An outrigger foot hangs on the outer plate of a track frame and tries to twist that plate away from the hull. A pair of these pieces carries the twist to the hull wall.

- They stand 48 mm above and below the axle line, across a 73 mm gap between the outer plate and the frame's inner web.
- Web and wall lie face to face, 9 mm thick together, with aligned 11 mm holes on each piece's axis.
- Worst case, arm straight out sideways: 1.82 kN m over the 96 mm between them, so 19 kN of pull or push each.
- The frame must come off the wall from inside the hull.
- Keep within 38 mm diameter.
- Each machine takes four, so 800 a year.

The job is plain pull and push along one axis, with a joint that opens at the hull end. A round bar does it: S355, 20 mm in diameter, turned to 73 mm so that it just fills the gap, and welded to the plate and the web.

An M10 thread in the web end takes a screw from inside the hull. Around the thread 236 mm² of steel remains, so 19 kN gives 81 MPa. The screw itself carries 330 MPa on its 58 mm², which grade 8.8 allows.

The thread is 24 mm deep. A 30 mm screw passes 9 mm of wall and web and engages 21 mm, about twice its diameter. The drill runs 4.5 mm deeper for the tap. Chamfers of 1 mm at both ends make room for the weld.

The model, in CadQuery:

```python
"""Frame post."""

import cadquery as cq

WALL_Y = 245
PLATE_T = 5
PLATE_Y = 327
BEAM_T = 4
POST_D = 20
POST_THREAD_L = 24
PITCH = {3: 0.5, 4: 0.7, 5: 0.8, 6: 1, 8: 1.25, 10: 1.5, 12: 1.75, 14: 2, 16: 2}
TAP_DRILL = {4: 3.3, 5: 4.2, 6: 5, 8: 6.8, 10: 8.5, 12: 10.2, 14: 12}
WALL_OUT = WALL_Y + PLATE_T
BEAM_W = PLATE_Y - WALL_OUT


def tapped(d, depth):
    """A blind tapped hole, drilled three pitches deeper than its thread."""
    thread = cq.Workplane("XY").circle(d / 2).extrude(-depth)
    drill = cq.Workplane("XY").circle(TAP_DRILL[d] / 2).extrude(-(depth + 3 * PITCH[d]))
    return thread.union(drill)


POST_L = BEAM_W - BEAM_T

post = (
    cq.Workplane("XY")
    .circle(POST_D / 2)
    .extrude(-POST_L)
    .edges("<Z or >Z")
    .chamfer(1)
    .cut(tapped(10, POST_THREAD_L))
)

result = post
```
